Under a survey drone hangs a box for a 3 kg battery, and under that box hangs up to 5 kg of payload. Design the box's floor. Origin at its centre, y toward the tail.

- Side plates: inner faces at x = ±53, 2 mm thick. Each has slots 3.1 mm high and 21 mm long with round ends, centred on y = -85, 0 and 85.
- Front plate and tail gate: inner faces at y = ±123.
- Corner posts, 8 mm square, stand on it at (±49, ±119), each with an M3 thread.
- Two payload bars, 105 x 10 mm, lie across underneath at y = ±38, with M3 threads at x = ±48.
- At full lift, battery and payload together pull down with 165 N.
- A foam pad and the battery lie on top.
- Rain must not collect. One per aircraft, 120 a year.

The payload's load comes in at the two bars and the battery's through the foam pad. Both leave at the sides, so I keep material there and under the bars' screws, and open the rest. Three windows of 52 x 58 mm at a 76 mm pitch leave webs 18 mm wide, exactly over the bars. They also drain the box.

Three tabs on each side enter the side plates. If the six carried all 165 N, each would take 28 N on a section of 15 x 3 mm. The corner posts share that load through M3 screws.

The floor is 3 mm phenolic laminate, which at its nominal thickness fits the 3.1 mm slots, and does not conduct beside a battery. Sheet sold as 3 mm can run 0.2 mm over and would then jam, so the tabs are measured and, if need be, sanded to 3.05 mm. It is routed from sheet. A round cutter cannot leave a sharp inner corner, so a 3.2 mm relief beside each tab lets the side plate sit flush.

The body is 105.8 x 245.8 mm, 0.1 mm clear of the plates at each edge.

The part in CadQuery (millimetres):

```python
"""Cage floor. The origin is at the centre of its underside."""

import cadquery as cq

QUARTERS = [(1, -1), (1, 1), (-1, 1), (-1, -1)]  # signs of x and y at the four corners
CLEAR = {3: 3.4, 4: 4.5}  # clearance holes
PLATE_R = 5
CAGE = (110, 250)
CAGE_T = 2
FLOOR_T = 3
BAR = 8
CAGE_POST = (CAGE[0] / 2 - CAGE_T - BAR / 2, CAGE[1] / 2 - CAGE_T - BAR / 2)
TAB_Y, TAB_L = (-85, 0, 85), 18
FLOOR_WINDOWS, FLOOR_WINDOW = (-76, 0, 76), (52, 58)
RAIL_SCREW = (48, 38)


def four(x, y):
    return [(sx * x, sy * y) for sx, sy in QUARTERS]


def cage_floor_outline():
    wide = CAGE[0] - 2 * CAGE_T - 0.2
    long = CAGE[1] - 2 * CAGE_T - 0.2
    tab = (TAB_L - 3) / 2
    relief = 3.2  # cutter reliefs beside the tabs
    outline = cq.Workplane("XY").moveTo(wide / 2, -long / 2)
    for side in (1, -1):  # up the right side, then down the left
        x, tip = side * wide / 2, side * CAGE[0] / 2
        bottom = x - side * relief / 2
        for y in TAB_Y:
            outline = (
                outline.lineTo(x, side * (y - tab - relief))
                .threePointArc((bottom, side * (y - tab - relief / 2)), (x, side * (y - tab)))
                .lineTo(tip, side * (y - tab))
                .lineTo(tip, side * (y + tab))
                .lineTo(x, side * (y + tab))
                .threePointArc((bottom, side * (y + tab + relief / 2)), (x, side * (y + tab + relief)))
            )
        outline = outline.lineTo(x, side * long / 2)
        if side == 1:
            outline = outline.lineTo(-x, long / 2)
    return outline.close()


thickness = FLOOR_T

windows = (
    cq.Workplane("XY")
    .pushPoints([(0, y) for y in FLOOR_WINDOWS])
    .rect(*FLOOR_WINDOW)
    .extrude(thickness)
    .edges("|Z")
    .fillet(PLATE_R)
)

result = (
    cage_floor_outline()
    .extrude(thickness)
    .edges("|Z and (>Y or <Y)")
    .fillet(1)
    .cut(windows)
    .faces(">Z")
    .workplane(origin=(0, 0, 0))
    .pushPoints(four(*CAGE_POST) + four(*RAIL_SCREW))
    .hole(CLEAR[3])
)
```
